The tether of an underwater vehicle takes hard pulls, and none may reach its electrical joint. It runs round a thimble under the rear deck, and both legs are lashed together behind it.
- Deck: 12.7 mm thick, flat underneath. Two M6 × 30 screws come down through it, 26 mm apart across the pull. The deck's edge is 10 mm behind them.
- Tether: 7.6 mm, soft jacket, data pairs inside. It must not be pinched or jump out when slack.
- The lashing begins about 90 mm behind the screws.
- Pull: 450 N straight aft, now and then.
- Sea water and sunlight; 500 vehicles a year, one each.

The tether should bend gently and come back together, so the groove's root is a teardrop: 23.2 mm radius at the front, closing to 7.5 mm at the tip, 42 mm behind. The tether's centre line bends at 27 mm radius.

The groove is 8 mm wide, 0.4 mm more than the tether. Its cheeks stand 9.8 mm high, 2.2 mm above the jacket, and are flared by 2 mm so that no edge cuts in.

Acetal is smooth, takes up little water and holds threads. It must be black, coloured with carbon black, as natural acetal turns brittle in sunlight. It is milled from 19.05 mm plate, as 500 a year don't need a mould. The M6 threads go right through, and the screws reach 17.3 mm in. The pull acts 9.5 mm below the deck and pries against its edge: 450 × 9.5 / 10 = 430 N on two screws, which is little for that thread length. A 22 mm eye goes through the middle.

The part in build123d (millimetres):

```python
"""Thimble. About its middle plane; the cheeks are flared all round."""

from math import asin, cos, degrees, radians, sin
from build123d import *

THIMBLE_SCREWS = [(-13, -8), (13, -8)]
THIMBLE_R, THIMBLE_TIP_R, THIMBLE_TIP_Y, THIMBLE_T = 23.2, 7.5, 42, 19.05  # the teardrop at the groove's root
THIMBLE_GROOVE, THIMBLE_CHEEK, THIMBLE_FLARE, THIMBLE_EYE = 8, 9.8, 2, ((0, 13), 22)


def polar(radius, angle):
    return radius * cos(radians(angle)), radius * sin(radians(angle))


def ring(radius, count, start=0, centre=(0, 0)):
    spots = [polar(radius, start + 360 * k / count) for k in range(count)]
    return [(centre[0] + u, centre[1] + v) for u, v in spots]


def facing(point, way):
    return Plane(origin=point, z_dir=way).location


def rod(points, way, d, length, mode=Mode.ADD):
    with Locations(*[facing(p, way) for p in points]):
        Cylinder(d / 2, length, align=(Align.CENTER, Align.CENTER, Align.MIN), mode=mode)


def drilled(points, way, d, depth):
    rod(points, way, d, depth, Mode.SUBTRACT)


def through(spots, d):
    drilled([(u, v, -100) for u, v in spots], UP, d, 200)


UP = (0, 0, 1)


def teardrop(grow=0):
    """The thimble's outline, so far outside its groove's root."""
    head, tip = THIMBLE_R + grow, THIMBLE_TIP_R + grow
    slant = degrees(asin((THIMBLE_R - THIMBLE_TIP_R) / THIMBLE_TIP_Y))
    (x0, y0), (x1, y1) = polar(head, slant), ring(tip, 1, slant, (0, THIMBLE_TIP_Y))[0]
    with BuildSketch() as drop:
        with BuildLine():
            ThreePointArc((-x0, y0), (0, -head), (x0, y0))
            Line((x0, y0), (x1, y1))
            ThreePointArc((x1, y1), (0, THIMBLE_TIP_Y + tip), (-x1, y1))
            Line((-x1, y1), (-x0, y0))
        make_face()
    return drop.sketch


with BuildPart() as thimble:
    extrude(Plane.XY.offset(THIMBLE_GROOVE / 2) * teardrop(THIMBLE_CHEEK), (THIMBLE_T - THIMBLE_GROOVE) / 2)
    chamfer(thimble.faces().sort_by(Axis.Z)[0].edges(), THIMBLE_FLARE)
    mirror(about=Plane.XY)
    extrude(teardrop(), THIMBLE_GROOVE / 2, both=True)
    through(THIMBLE_SCREWS, 6)  # M6
    through([THIMBLE_EYE[0]], THIMBLE_EYE[1])

result = thimble.part
```
